- Anchors the cable in the nose of a computer mouse and keeps it from kinking there.
- Datum: the cable's axis at the nose tip; x into the case, z up, in mm.
- Cable: 2.6 across, PVC jacket, ending at x 7.2.
- Nose wall: inner face at x 2.6, up to z 2.5, with a notch 4.3 wide that is round below and open at the top.
- Pocket behind it: 7.5 wide, to x 6.6, from z −2.35 up to a flat cover at z 3.1. A fastener's head, 3.2 across and 0.8 thick, hangs from the cover at x 6.6.
- The mouse's keys lie over the nose and sink at each click. The room they need dips below z 3.1 from x 0.4 to 2.2, to z 2.8 at its lowest.
- The part is laid in from above before the cover goes on.
- Load: a tug of 20 N on the cable, and constant bending in all directions.
- 300,000 a year.

The tug has to pass from the jacket into the wall without glue or a knot. TPU moulded over the cable fuses with its PVC jacket, and a collar behind the wall does the rest. The collar is 7.2 mm wide and fills the pocket's height. It bears on about 17 mm² beside the notch, so 20 N gives 1.2 N/mm².

The neck is 4.2 mm wide, round below and straight-sided above, so it drops into the notch and cannot turn. A round hollow in the collar's top clears the fastener's head.

Outside, a sleeve 8.2 mm long tapers from 5.8 to 4.5 mm. Four pairs of slots, 0.9 mm wide, cut it in turn on the two diagonals, so it gives way in every direction. They leave 0.5 mm of cover over the cable. The mould parts on the cable's axis.

CAD program (CadQuery, mm):

```python
"""Strain relief. The origin lies on the desk, 4.4 mm under the cable's axis at the nose tip."""

import cadquery as cq

RIM = [(0, 0, 5, 1.5), (1, 10.5, 5, 2), (4, 18, 5.2, 2.5), (10, 23.5, 5.6, 3.5), (20, 26.5, 6.1, 4), (32, 27.5, 6.4, 4.5), (44, 27.5, 6.2, 4.5),
       (56, 27, 5.4, 4), (68, 25.5, 4.4, 3.5), (78, 22, 3.7, 3.5), (85, 17, 3.5, 4), (89, 9, 3.7, 5), (90, 0, 3.8, 5.5)]
SEAM = [(-3, 7.2), (15, 12), (32, 18), (47, 21.8), (62, 19), (76, 13), (93, 8)]  # x, height of the seam
SOLE = 0.3  # underside over the desk
WALL = 1.6
FLOOR = SOLE + WALL
SEAM_GAP = 0.1  # each side of the seam
PLAY = 0.15
SLACK = 0.25
LAND, RIM_DROP = 0.3, 0.6  # under the keys the rim falls away behind its outer edge
TONGUE_Z = 22.6
HEAD_D = 3.2
HEAD_T = 0.8
BOARD_Z, BOARD_T = 5.9, 1.6
BOARD_TOP = BOARD_Z + BOARD_T
STAKES = [(6.6, BOARD_TOP), (62, TONGUE_Z), (70, TONGUE_Z)]  # x, height of the seat
CABLE_D, CABLE_Z, CABLE_IN, CABLE_OUT = 2.6, 4.4, 7.2, -8.5
RELIEF_L, RELIEF_ROOT, RELIEF_TIP = 8.2, 5.8, 4.5
RELIEF_SLOTS, RELIEF_SLOT_W = (-1.8, -3.5, -5.2, -6.9), 0.9
NECK_W, NOSE_T, COLLAR_W, COLLAR_END = 4.2, 2.6, 7.2, 6.4


def profile(rows):
    """A size as a smooth function of x."""
    line = cq.Edge.makeSpline([cq.Vector(x, z, 0) for x, z in rows], parameters=[x for x, z in rows])
    return lambda x: line.positionAt(x, mode="parameter").y


seam = profile(SEAM)


def rim(k, inset):
    """Point k of the outline, moved inward."""
    ahead, behind = (cq.Vector(*RIM[i][:2], 0) for i in (min(k + 1, len(RIM) - 1), max(k - 1, 0)))
    along = (ahead - behind).normalized() if RIM[k][1] else cq.Vector(0, -1 if k else 1, 0)
    return cq.Vector(*RIM[k][:2], 0) + cq.Vector(along.y, -along.x, 0) * inset


def ring(half):
    """A closed curve through points of the right half and their mirror images."""
    points = [*half, *(cq.Vector(p.x, -p.y, p.z) for p in half[-2:0:-1])]
    return cq.Wire.assembleEdges([cq.Edge.makeSpline(points, periodic=True, parameters=list(range(len(points) + 1)))])


def skin(rows, z):
    """A solid lofted through rings, and carried on straight from the first to the height z."""
    end = [cq.Vector(p.x, p.y, z) for p in rows[0]]
    return cq.Workplane(obj=cq.Solid.makeLoft([ring(row) for row in (end, *rows)], True))


def below(lift):
    """All that lies under the seam, lifted by so much."""
    return (
        cq.Workplane("XZ")
        .spline([(x, z + lift) for x, z in SEAM], parameters=[x for x, z in SEAM])
        .lineTo(130, SEAM[-1][1] + lift)
        .lineTo(130, -30)
        .lineTo(-40, -30)
        .lineTo(-40, SEAM[0][1] + lift)
        .close()
        .extrude(60, both=True)
    )


def key_room():
    """What the keys' edges sink into at the end of a click."""
    rims = [seam(x) - SEAM_GAP for x, *_ in RIM]
    rows = [[rim(k, LAND - 1) + cq.Vector(0, 0, z + 1) for k, z in enumerate(rims)],
            [rim(k, LAND + z - BOARD_Z) + cq.Vector(0, 0, BOARD_Z) for k, z in enumerate(rims)]]
    return skin(rows, 45).cut(below(-SEAM_GAP - RIM_DROP))


def make_cable_end():
    return cq.Workplane("YZ", origin=(CABLE_OUT, 0, CABLE_Z)).circle(CABLE_D / 2).extrude(CABLE_IN - CABLE_OUT)


relief = cq.Workplane(
    obj=cq.Solid.makeCone(RELIEF_TIP / 2, RELIEF_ROOT / 2, RELIEF_L, cq.Vector(-RELIEF_L - 0.05, 0, CABLE_Z), cq.Vector(1, 0, 0))
)
relief = relief.edges("%CIRCLE").fillet(0.4)

for k, x in enumerate(RELIEF_SLOTS):  # pairs of round-bottomed slots, in turn on the two diagonals
    slots = (
        cq.Workplane(cq.Plane(origin=(x, 0, CABLE_Z), xDir=(1, 0, 0), normal=(0, 1, (-1) ** k)))
        .pushPoints([(0, s * (CABLE_D / 2 + 2)) for s in (-1, 1)])
        .slot2D(3, RELIEF_SLOT_W, 90)
        .extrude(4, both=True)
    )
    relief = relief.cut(slots)

neck = (
    cq.Workplane("YZ", origin=(-0.05, 0, CABLE_Z))
    .moveTo(-NECK_W / 2, 0)
    .threePointArc((0, -NECK_W / 2), (NECK_W / 2, 0))
    .lineTo(NECK_W / 2, BOARD_TOP - CABLE_Z)
    .lineTo(-NECK_W / 2, BOARD_TOP - CABLE_Z)
    .close()
    .extrude(NOSE_T + 0.1)
)

collar_h = BOARD_TOP - FLOOR - PLAY
collar = cq.Workplane("XY", origin=(NOSE_T + 0.05, 0, BOARD_TOP - collar_h)).box(
    COLLAR_END - NOSE_T, COLLAR_W, collar_h, centered=(False, True, False)
)

# room for the front stake's head
head_room = cq.Workplane("XY", origin=(STAKES[0][0], 0, BOARD_TOP)).circle(HEAD_D / 2 + SLACK).extrude(-(HEAD_T + PLAY))

relief = relief.union(neck).union(collar).cut(head_room).cut(make_cable_end()).cut(key_room())

result = relief
```
